A robot's thigh has a front skin of 3.04 mm aluminium sheet. Its upper edge runs free between a side plate and a drive case, and people grip it there to steady the robot. It needs a stiffener behind that edge.

Measure outward from the leg's axis and down from the hip axis.

- The side plate's face is at -37 mm, and the drive case's face at +63 mm.
- The skin's edge is 66 mm down. It has 3.4 mm holes 71 mm down, at -3, 21, 33 and 57 mm.
- The hip mechanism swings past behind the skin. Stay within 10 mm of its back and within 12 mm below its edge.
- A hand pulls with up to 200 N at mid-span.
- Screws go in from the front, and nobody can hold a nut behind.
- 40 a year.

The job is to stiffen 100 mm of sheet edge in very little depth. A plain bar does it, laser-cut from 7.94 mm 6061 plate, 99 mm long and 10 mm tall. That leaves 0.5 mm at each end, so it drops in without fitting.

Stiffness grows with the cube of thickness. The bar is (7.94 / 3.04)³ = 18 times as stiff as a strip of the skin of the same height. Taken alone, under 200 N at mid-span, it bends at the nearest screw hole with 100 N × 42 mm = 4.2 N m. Over (10 - 3) × 7.94² / 6 = 74 mm³ that makes 57 MPa.

The four holes are tapped M3 right through, so the bar is its own row of nuts. They are drilled in a jig to match the skin. The bar is screwed only to the skin and reaches neither neighbour, so it puts no strain on them.

One hazard stands. Fingers hooked round the edge reach behind the bar, where only 10 - 7.94 = 2 mm is sure to stay clear of the hip mechanism, so a moving hip can crush them. No bar within the space allowed can keep them out. So the skin's designer is asked for a label on its front, 80 × 20 mm, centred 15 mm below the row of screws: crush hazard behind this edge, grip here only with the drives off and the robot's weight held. The label only warns; with the drives on, the hazard remains.

The model, in build123d:

```python
"""Brow bar. Stiffens the thigh's upper edge from behind"""

from collections import namedtuple
from build123d import *

T8 = 7.94
Servo = namedtuple("Servo", "name frame head side length corner bolt row stations barrel thread flange circle bearing screw pin pin_circle seat disc "
                            "case_end wall_at room board cover socket motor stages rated peak speed")
Rollers = namedtuple("Rollers", "bore track outside width")
Socket = namedtuple("Socket", "width height length hood out pin")
LARGE = Servo(name="large", frame="large", head="large", side=54, length=126, corner=3, bolt=22.5, row=18, stations=(34, 46, 58, 70, 82, 94, 112),
              barrel=52, thread=48, flange=44, circle=36, bearing=Rollers(25, 32.7, 41, 8), screw=6, pin=4, pin_circle=17, seat=46, disc=2.9,
              case_end=28, wall_at=40, room=46, board=47, cover=9.5, socket=Socket(15, 6.9, 11, 9, 9.5, 2.2), motor=(30, 64), stages=(8.5, 59), rated=44.7, peak=75, speed=199)
HALF = LARGE.side / 2
IDLER_GAP = 2
BELT_CENTRES = 119.7  # hip axis to the drive's motor, down the thigh
BELT_ROWS = (71, BELT_CENTRES - LARGE.row, BELT_CENTRES + LARGE.row)  # from the joint along the limb
ABOVE = (Align.CENTER, Align.CENTER, Align.MIN)
CENTRE = [(0, 0)]


def grid(xs, ys):
    return [(x, y) for x in xs for y in ys]


def both(*sizes):
    return [sign * size for size in sizes for sign in (-1, 1)]


def outline(corners, radius=2):
    """A sketch through corners (x, y) or (x, y, radius), anticlockwise."""
    with BuildSketch() as sketch:
        Polygon(*[c[:2] for c in corners], align=None)
        for x, y, r in [(*c, radius)[:3] for c in corners]:
            if r:
                fillet(sketch.vertices().sort_by_distance((x, y, 0))[0], r)
    return sketch.sketch


def oblong(x0, x1, y0, y1, radius=2):
    return outline([(x0, y0), (x1, y0), (x1, y1), (x0, y1)], radius)


def disc(d, z0, z1, points=CENTRE, mode=Mode.ADD):
    with Locations(*[(x, y, min(z0, z1)) for x, y in points]):
        Cylinder(d / 2, abs(z1 - z0), align=ABOVE, mode=mode)


def bore(d, z0, z1, points=CENTRE):
    disc(d, z0, z1, points, Mode.SUBTRACT)


CHEEK_T = 8
BLOCK = HALF + CHEEK_T  # leg's axis to the hip drive's flange
KNEE_FACE = BLOCK + 2 * LARGE.case_end
INNER_FACE = -BLOCK - IDLER_GAP
MOTOR_COLUMNS = [KNEE_FACE - LARGE.stations[k] for k in (0, 2, 3, 5)]
BROW_HOLES, BROW_W = grid(MOTOR_COLUMNS, BELT_ROWS[:1]), 10

with BuildPart() as bar:
    extrude(oblong(INNER_FACE + 0.5, BLOCK + LARGE.case_end - 0.5, *[BELT_ROWS[0] + y for y in both(BROW_W / 2)], 1), T8)
    bore(3, 0, T8, BROW_HOLES)

result = bar.part
```
